In a servo motor the front bearing locates the shaft. Its outer ring sits in a bore in the front flange and has to be held there from behind. Datum: the ring's rear face, counting rearward.
- Outer ring 35 across; the bore runs on to 1.8.
- Four M4 x 20 screws come through the flange from outside, on a 46 circle, and their tips reach 6.5.
- Nobody can get a tool behind the flange at that stage, because the rotor is in the way.
- The shaft inside is up to 24 across and turns at 6000 rpm.
- The winding begins at 8.7.
- Push on the bearing: 100 N toward the rear.
- One a motor, 3,000 a year.

Since only the screws' heads can be reached, the threads must be in this part. It is a ring turned from free-cutting steel tube, tapped with four M4 holes and zinc-plated. Steel holds an M4 thread well in a short length.

A nose 34.9 across enters the bore and presses on the outer ring. It is 2.1 long against a depth of 1.8, so a gap of 0.3 stays between ring and flange, and the screws always clamp the bearing first.

The plate behind it is 4.5 thick, which gives the screws 4.4 of thread. The whole is 6.6 long and stays 2.1 clear of the winding. An outside of 55 leaves 2.5 of metal beyond the threads, and the 29.5 bore clears the turning shaft by 2.75 all round. The 100 N is small for four M4 screws.

The model, in OpenSCAD:

```openscad
// Bearing retainer.

$fn = 180;
eps = 0.01;

spigot_play = 0.05;
retainer_circle = 46;
flange_hub_end = 26.8;
front_bearing = [15, 35, 11];  // 6202: bore, outside, width
front_bearing_at = 14;
retainer_d = 55;
retainer_bore = 29.5;
retainer_t = 4.5;
retainer_gap = 0.3;

collar_from = front_bearing_at + front_bearing[2];
retainer_step = flange_hub_end + retainer_gap - collar_from;

function toward(from, to, distance) = from + (to - from) * distance / norm(to - from);

// A path of [r, z]; a third number chamfers that corner.
function chamfered(corners) = let (n = len(corners), points = [for (c = corners) [c[0], c[1]]]) [
    for (k = [0 : n - 1])
        each len(corners[k]) > 2
            ? [toward(points[k], points[(k + n - 1) % n], corners[k][2]),
               toward(points[k], points[(k + 1) % n], corners[k][2])]
            : [points[k]]
];

retainer_profile = chamfered([
    [retainer_bore / 2, 0, 0.3],
    [front_bearing[1] / 2 - spigot_play, 0, 0.3],
    [front_bearing[1] / 2 - spigot_play, retainer_step],
    [retainer_d / 2, retainer_step, 0.3],
    [retainer_d / 2, retainer_step + retainer_t, 0.3],
    [retainer_bore / 2, retainer_step + retainer_t, 0.3]
]);

module retainer() {
    difference() {
        rotate_extrude() polygon(retainer_profile);
        for (angle = [0 : 90 : 270])
            rotate([0, 0, angle])
                translate([retainer_circle / 2, 0, -eps])
                    cylinder(d = 4, h = retainer_step + retainer_t + 2 * eps);
    }
}

retainer();
```
